Inside the plug of a 150 A, 1000 V DC right-angle connector, this part takes current from a sprung contact cage round a Ø6 mm pin and passes it to a flat terminal square to the pin's axis, at up to 100 °C. From the terminal's face, the 0.25 mm thick cage stands from 7.35 to 17.9 mm in a Ø6.9 mm bore, giving up about half the current near each end; the pin's Ø5.9 mm plastic nose needs guiding below the cage and stops at 3.5 mm, above an M3 screw (head Ø5.7 x 1.65 mm, washer 0.45 mm) driven into the terminal. Outside, the plug housing's bore is Ø9.15 mm or more up to 7.8 mm; above it, a key sleeve of Ø9.2 mm bore snaps on and turns, its hooks reaching to Ø8.5 mm with upper faces at 11.4 mm and its lip at 18.05 mm; yearly need 100,000.

Carrying 150 A at 100 °C calls for copper, silver plated to keep the contact faces low in resistance. Every surface is round about one axis, so the tube is turned from bar.

The Ø9 mm outside leaves the key sleeve 0.1 mm a side to turn. A Ø8.3 mm groove from 10 to 11.6 mm clears the hooks' tips by 0.1 mm. It leaves only 16.7 mm² of copper, but lies between the cage's ends and so carries about half the current: 75 / 16.7 = 4.5 A/mm². The mouth tapers to Ø8.3 mm, smaller than the hooks' circle, so it spreads them as the sleeve goes on.

Inside, a 0.4 mm ledge at 7.35 mm stops the cage. The Ø6.1 mm bore below it guides the pin's nose and clears the screw head by 0.2 mm a side. With a 1 mm floor the head's top is at 1 + 0.45 + 1.65 = 3.1 mm, 0.4 mm short of the nose. The foot bears on 49 mm².

CAD program (CadQuery, mm):

```python
"""Socket tube."""

import cadquery as cq

PLAY = 0.1  # from the cage's top up to the tube's mouth
EDGE = 0.2
TUBE_D, TUBE_BORE, TUBE_L, TUBE_LEAD = 9, 6.9, 18, 1.2
SUMP_D, TUBE_FLOOR = 6.1, 1  # the sump guides the pin's plastic nose
SNAP_Z, SNAP_W, SNAP_D = 10, 1.6, 8.3
SCREW_HOLE = 3.4
CAGE_BAND = 1.2
LEAF_L = 8
LEAF_ROOT = 0.35
LEAF_FOOT = 1  # the far band is parted into a foot for each leaf
CAGE_L = CAGE_BAND + LEAF_ROOT + LEAF_L + LEAF_FOOT
CAGE_SEAT = CAGE_L + PLAY


def turned(*outline):
    """A solid about z from (diameter, z) corners."""
    return (
        cq.Workplane("XZ")
        .polyline([(d / 2, z) for d, z in outline])
        .close()
        .revolve(360, (0, 0, 0), (0, 1, 0))
    )


tube = (
    turned(
        (0, 0),
        (TUBE_D - 2 * EDGE, 0),
        (TUBE_D, EDGE),
        (TUBE_D, SNAP_Z),
        (SNAP_D, SNAP_Z),
        (SNAP_D, SNAP_Z + SNAP_W),
        (TUBE_D, SNAP_Z + SNAP_W),
        (TUBE_D, TUBE_L - TUBE_LEAD),
        (SNAP_D, TUBE_L),
        (0, TUBE_L),
    )
    .faces(">Z").workplane().hole(SCREW_HOLE)
    .faces(">Z").workplane().hole(SUMP_D, TUBE_L - TUBE_FLOOR)
    .faces(">Z").workplane().cskHole(TUBE_BORE, TUBE_BORE + 2 * EDGE, 90, CAGE_SEAT)
)

result = tube
```
